The goal of a sliding block puzzle is to work this block across a wooden tray and out through a gate. It is moved by one fingertip, 16 to 18 mm wide, and never lifted. Heights are from the tray's floor.

- It covers 2 x 2 cells of 25 mm. Four cells side by side have 1.6 mm of play in all.
- The gate is 53 mm wide and 8.5 mm high, and the block must pass under it flat.
- When the tray is closed, a sill 3.5 mm above the floor must hold the block in.
- The other blocks have upright corners rounded to 1.5 mm. Friction is about 0.4. A row that is out of line by all the play must not stop the block.
- A thumb may press on it with 100 N.
- It is a toy, used indoors. One per puzzle, 10,000 a year.

A knob would have to fit under the gate as well, so the grip goes into the block. I cut a round hollow 21 mm across and 4 mm deep. Its side rises at about 42 degrees at the rim, enough for a fingertip to push on.

Below the hollow I keep 3 mm of wood, which lies flat on the floor under a pressing thumb. That makes the block 7 mm thick. It has 1.5 mm of room under the gate, and the sill covers half its height when the tray is closed.

The outline is 50 x 50 mm, with upright corners of 1.5 mm radius like the other blocks'. If two corners meet 1.6 mm out of line, the contact slopes by asin(1.4/3.0) = 28 degrees. The friction angle is 22 degrees, so they slide past each other. The top and bottom edges are rounded to 0.5 mm.

It is acacia, crosscut from a planed strip. A router cuts hollow and outline from above in one set-up, and tumbling smooths the block.

CAD program (FreeCAD, mm):

```python
"""Large block."""

import FreeCAD as App
import Part
from FreeCAD import Vector

CELL = 25
LARGE_T = 7  # only the large block is low enough for the gate
BLOCK_EASE = 0.5
CORNER_R = 1.5  # two upright corners steer each other past a row that is out of line by the whole play
LARGE_DIMPLE_D = 21
DIMPLE_H = 4  # deep enough for a fingertip to pull on


def hollow_radius(width, depth):
    return (width**2 / 4 + depth**2) / (2 * depth)


def is_upright(edge):
    return abs(edge.Vertexes[0].Z - edge.Vertexes[-1].Z) > 1e-6


width = 2 * CELL
length = 2 * CELL
thickness = LARGE_T
dimple = LARGE_DIMPLE_D

radius = hollow_radius(dimple, DIMPLE_H)

# finger dimple
hollow = Part.makeSphere(radius, Vector(0, 0, thickness - DIMPLE_H + radius))

block = Part.makeBox(width, length, thickness, Vector(-width / 2, -length / 2, 0))
block = block.makeFillet(CORNER_R, [e for e in block.Edges if is_upright(e)])
block = block.makeFillet(BLOCK_EASE, [e for e in block.Edges if not is_upright(e)])

result = block.cut(hollow)
Part.show(result)
```
